Lower half of an indoor toy's battery case. Datum: centre of its underside, z up.

- It stands on a 63 mm square base. Screws of 2.2 mm go down at (0, ±10.5) and (23.5, ±13), heads seated at z 4.5.
- Two AA cells lie along y at x ±13, axes at z 10.2. Their contacts are 11 mm square with edges folded 1 mm, backs at y ±27.15.
- Between them lies a board, 12 x 51 x 1.2 mm, underside at z 3.3. Solder tails reach z 1.1 round y -19.5, -3.5 and 18.5, and z 1.8 round y 4.5.
- A 58 mm square lid meets it at z 10. Two M2.5 screws at x ±24 reach z 4.5 and are often undone.
- The -y wall passes a 2.8 mm square stem (x 0, z 7.2) and two 1.1 mm leads (x 22.2), secured against pulling.
- The -x wall holds a 5 mm lamp (y 9, z 7).
- Everything enters from above.
- 2,000 yearly.

So many seats in one piece call for moulding, here in ABS with 1.5 mm walls and 1° draft. The three wall openings run up to the seam with sides sloped at 4°. The mould then needs no slides, and stem, lamp and leads are laid in from above.

Hollowed ribs carry the cells 1.55 mm above the floor, so 1.1 mm leads pass beneath. Slotted guides hold the contact plates near the end walls. Standoffs are 3.3 mm high under the board and 4.5 mm at the rear screws.

Most solder tails end lower than the floor's upper face, so the floor has windows under them. Another window lets a cable tie round the leads, to stop a pull behind the notch.

Two 7 mm posts have seats, 3.5 mm wide and 5 mm deep, for heat-set inserts, because threads cut in ABS would wear at each cell change. A rib behind the lamp backs its flange.

CAD program (build123d, mm):

```python
"""Case tray."""

from collections import namedtuple
from build123d import *

PLAY = 0.3  # in glued slots and loose seats
CASE_W = 58
CASE_HALF_H = 10
CASE_R, CASE_EDGE_R = 1.5, 0.8
ROOM_R, ROOM_EDGE_R = 0.9, 0.5
WALL = 1.5
DRAFT = 1
RIB_T = 1.1
RIB_DRAFT = 0.5
NOTCH_DRAFT = 4
ROOM_W = CASE_W - 2 * WALL
POST_X = 24  # the two body screws
POST_D = 7
INSERT_D, INSERT_L = 3.5, 5  # the hole for a heat-set insert M2.5
POST_HOLE_D = 2.9  # clearance for M2.5
LEAD_IN = 0.3
STANDOFF_D = 5
TAPPING_HOLE_D = 2.4
BOARD_SCREWS = [(0, -10.5), (0, 10.5)]
REAR_SCREWS = [(23.5, -13), (23.5, 13)]
LEAD_NOTCH_X = 22.2
LEAD_NOTCH_W = 3.2
LEAD_NOTCH_H = 1.7
PIN_WINDOW_W = 2.4  # through the floor, under the board's pins
CELL_D = 14.3
CELL_X, CELL_H = 13, 10.2  # the leads pass underneath
CRADLE_Y, CRADLE_W, CRADLE_H, CRADLE_PLAY = 14, 12, 3, 0.15
CONTACT_W = 11
CONTACT_FOLD = 1
CONTACT_Y = 27.15  # back of a contact plate, clear of the lid's wall
GUIDE_W, GUIDE_LAP, GUIDE_LIP = 2.3, 1.2, 1.05  # the lips stay clear of the longest cell
BOARD_T = 1.2
STANDOFF_H = 3.3
BOARD_TOP_H = STANDOFF_H + BOARD_T
PIN_HOLE_D = 0.75
PIN_L = 3.4
Series = namedtuple("Series", "pitch end width height offset floor mated tail hole_d")
PH = Series(pitch=2, end=1.95, width=4.5, height=6, offset=0.55, floor=1.5, mated=8, tail=PIN_L, hole_d=PIN_HOLE_D)  # JST PH
ZH = Series(pitch=1.5, end=1.5, width=3.5, height=4.5, offset=0.45, floor=1, mated=5.6, tail=2.7, hole_d=0.7)  # JST ZH
CELL_SOCKET_Y, MOTOR_SOCKET_Y, LAMP_SOCKET_Y = 18.5, -3.5, 4.5
CELL_CONNECTOR, MOTOR_CONNECTOR, LAMP_CONNECTOR = (PH, 2), (PH, 3), (ZH, 2)
SWITCH_H = 5.4
SWITCH_Y = -19.5  # middle of its body
SWITCH_PITCH, SWITCH_ROWS = 2.5, 3.2
STEM_W = 2.8
STEM_PLAY = 0.6
STEM_H = BOARD_TOP_H + SWITCH_H / 2
LAMP_D, LAMP_Y, LAMP_H = 5, 9, 7
LAMP_FLANGE_D, LAMP_FLANGE_T, LAMP_RIB_L = 5.8, 1, 6.5
LEAD_D = 1.1
LEAD_PITCH = 1.2
TIE_W = 2.5
TIE_T = 1
TIE_R = (LEAD_PITCH + LEAD_D) / 2
TIE_Y = -24.8
UP = (Align.CENTER, Align.CENTER, Align.MIN)
DOWN = (Align.CENTER, Align.CENTER, Align.MAX)
POSTS = [(-POST_X, 0), (POST_X, 0)]
SWITCH_PINS = [(x * SWITCH_ROWS / 2, y * SWITCH_PITCH) for x in (-1, 1) for y in (-1, 0, 1)]
CELL_SOCKET = Location((0, CELL_SOCKET_Y, 0))
MOTOR_SOCKET = Location((0, MOTOR_SOCKET_Y, 0), (0, 0, 90))
LAMP_SOCKET = Location((0, LAMP_SOCKET_Y, 0), (0, 0, 90))


def socket_pins(series, ways):
    return [((k - (ways - 1) / 2) * series.pitch, 0) for k in range(ways)]


SOCKETS = [(CELL_SOCKET, *CELL_CONNECTOR), (MOTOR_SOCKET, *MOTOR_CONNECTOR), (LAMP_SOCKET, *LAMP_CONNECTOR)]
PIN_GROUPS = [(Pos(0, SWITCH_Y), SWITCH_PINS, PIN_HOLE_D),
              *[(place, socket_pins(series, ways), series.hole_d) for place, series, ways in SOCKETS]]


def drafted_block(width, floor, corner_r, edge_r):
    with BuildPart() as block:
        with BuildSketch(Plane.XY.offset(CASE_HALF_H)):
            RectangleRounded(width, width, corner_r)
        extrude(amount=floor - CASE_HALF_H, taper=DRAFT)
        fillet(block.faces().sort_by(Axis.Z)[0].edges(), edge_r)
    return block.part


def case_skin():
    """The outside of tray and lid alike, from z = 0 to the seam."""
    return drafted_block(CASE_W, 0, CASE_R, CASE_EDGE_R)


def case_shell():
    """What tray and lid share: walls and the two screw posts."""
    with BuildPart() as shell:
        add(case_skin())
        add(drafted_block(ROOM_W, WALL, ROOM_R, ROOM_EDGE_R), mode=Mode.SUBTRACT)
        with BuildSketch(Plane.XY.offset(WALL)):
            with Locations(*POSTS):
                Circle(POST_D / 2)
        extrude(amount=CASE_HALF_H - WALL, taper=RIB_DRAFT)
        with BuildSketch(Plane.XY.offset(WALL)):  # webs join the posts to the walls
            with GridLocations(ROOM_W - 2, 0, 2, 1):
                Rectangle(3, POST_D - 2)
        extrude(amount=CASE_HALF_H - WALL, taper=RIB_DRAFT)
    return shell.part


def lamp_rib():
    """Stands between the lamp's legs and backs its flange against a finger's push."""
    with BuildPart() as rib:
        with BuildSketch(Plane.XY.offset(WALL)):
            with Locations((-ROOM_W / 2 - 0.3, LAMP_Y)):
                Rectangle(LAMP_RIB_L, RIB_T, align=(Align.MIN, Align.CENTER))
        extrude(amount=LAMP_H - WALL, taper=RIB_DRAFT)
        with Locations((-ROOM_W / 2, LAMP_Y, LAMP_H - (LAMP_FLANGE_D + PLAY) / 2)):
            Box(2 * (LAMP_FLANGE_T + PLAY), LAMP_FLANGE_D, LAMP_H, align=UP, mode=Mode.SUBTRACT)
    return rib.part


def cradles(axis_h):
    """Four ribs, hollowed to the two cells."""
    with BuildPart() as ribs:
        with BuildSketch(Plane.XY.offset(WALL)):
            with GridLocations(2 * CELL_X, 2 * CRADLE_Y, 2, 2):
                Rectangle(CRADLE_W, RIB_T)
        extrude(amount=CRADLE_H, taper=RIB_DRAFT)
        with Locations(*[Location((x, 0, axis_h + CRADLE_PLAY), (90, 0, 0)) for x in (-CELL_X, CELL_X)]):
            Cylinder(CELL_D / 2 + CRADLE_PLAY, CASE_W, mode=Mode.SUBTRACT)
    return ribs.part


def seam_notch(place, width, floor, corner_r=0):
    """Open to the seam, through the tray's wall at that place."""
    with BuildPart() as notch:
        with BuildSketch(Plane(place).offset(floor)):
            Rectangle(width, WALL + 1)
        extrude(amount=CASE_HALF_H + 1 - floor, taper=-NOTCH_DRAFT)
        if corner_r:
            fillet(notch.edges().group_by(Axis.Z)[0].sort_by(SortBy.LENGTH)[:2], corner_r)
    return notch.part


def tray_notches():
    """For the motor's leads, the switch's stem and the lamp."""
    wall, lamp_r = (CASE_W - WALL) / 2, (LAMP_D + PLAY) / 2
    return [seam_notch(Pos(LEAD_NOTCH_X, -wall), LEAD_NOTCH_W, LEAD_NOTCH_H),
            seam_notch(Pos(0, -wall), STEM_W + 2 * STEM_PLAY, STEM_H - STEM_W / 2 - STEM_PLAY),
            seam_notch(Pos(-wall, LAMP_Y) * Rot(0, 0, 90), LAMP_D + PLAY / 2, LAMP_H - lamp_r, lamp_r)]


guide_x = CONTACT_W / 2 - GUIDE_LAP + GUIDE_W / 2
contacts = [(x * CELL_X, y * (CONTACT_Y - CONTACT_FOLD / 2)) for x in (-1, 1) for y in (-1, 1)]
with BuildPart() as tray:
    add(case_shell())
    add([cradles(CELL_H), lamp_rib()])
    # two slotted guides hold each contact plate just clear of the wall
    with BuildSketch(Plane.XY.offset(WALL)):
        with Locations(*contacts), GridLocations(2 * guide_x, 0, 2, 1):
            Rectangle(GUIDE_W, CONTACT_FOLD + 2 * GUIDE_LIP)
    extrude(amount=CASE_HALF_H - WALL, taper=RIB_DRAFT)
    with BuildSketch(Plane.XY.offset(CELL_H - CONTACT_W / 2)):
        with Locations(*contacts):
            Rectangle(CONTACT_W + PLAY, CONTACT_FOLD)
    extrude(amount=CONTACT_W, taper=-RIB_DRAFT, mode=Mode.SUBTRACT)
    # standoffs for the four screws into the base
    for screws, height in ((BOARD_SCREWS, STANDOFF_H), (REAR_SCREWS, BOARD_TOP_H)):
        with Locations(*screws):
            Cone(STANDOFF_D / 2, STANDOFF_D / 2 - 0.1, height, align=UP)
            Cone(TAPPING_HOLE_D / 2, TAPPING_HOLE_D / 2 + 0.05, height, align=UP, mode=Mode.SUBTRACT)
    # insert seats, with room under them for the screws' tips
    with Locations(Plane.XY.offset(CASE_HALF_H)), Locations(*POSTS):
        Cone(INSERT_D / 2 - 0.05, INSERT_D / 2, INSERT_L, align=DOWN, mode=Mode.SUBTRACT)
        Cone(POST_HOLE_D / 2 - 0.1, POST_HOLE_D / 2, CASE_HALF_H - WALL, align=DOWN, mode=Mode.SUBTRACT)
        Cone(INSERT_D / 2 - 0.1, INSERT_D / 2 + LEAD_IN, LEAD_IN + 0.1, align=DOWN, mode=Mode.SUBTRACT)
    # windows in the floor for the tie's strap, and for the board's pins, which end 1.1 mm or more above the base
    with BuildSketch():
        with Locations((LEAD_NOTCH_X, TIE_Y)):
            Rectangle(2 * (TIE_R + TIE_T) + PLAY, TIE_W + 2 * PLAY)
        for place, pins, _ in PIN_GROUPS:
            last_x, last_y = max(pins)
            with Locations(place):
                RectangleRounded(2 * last_x + PIN_WINDOW_W, 2 * last_y + PIN_WINDOW_W, ROOM_R)
    extrude(amount=WALL, taper=-DRAFT, mode=Mode.SUBTRACT)
    add(tray_notches(), mode=Mode.SUBTRACT)

result = tray.part
```
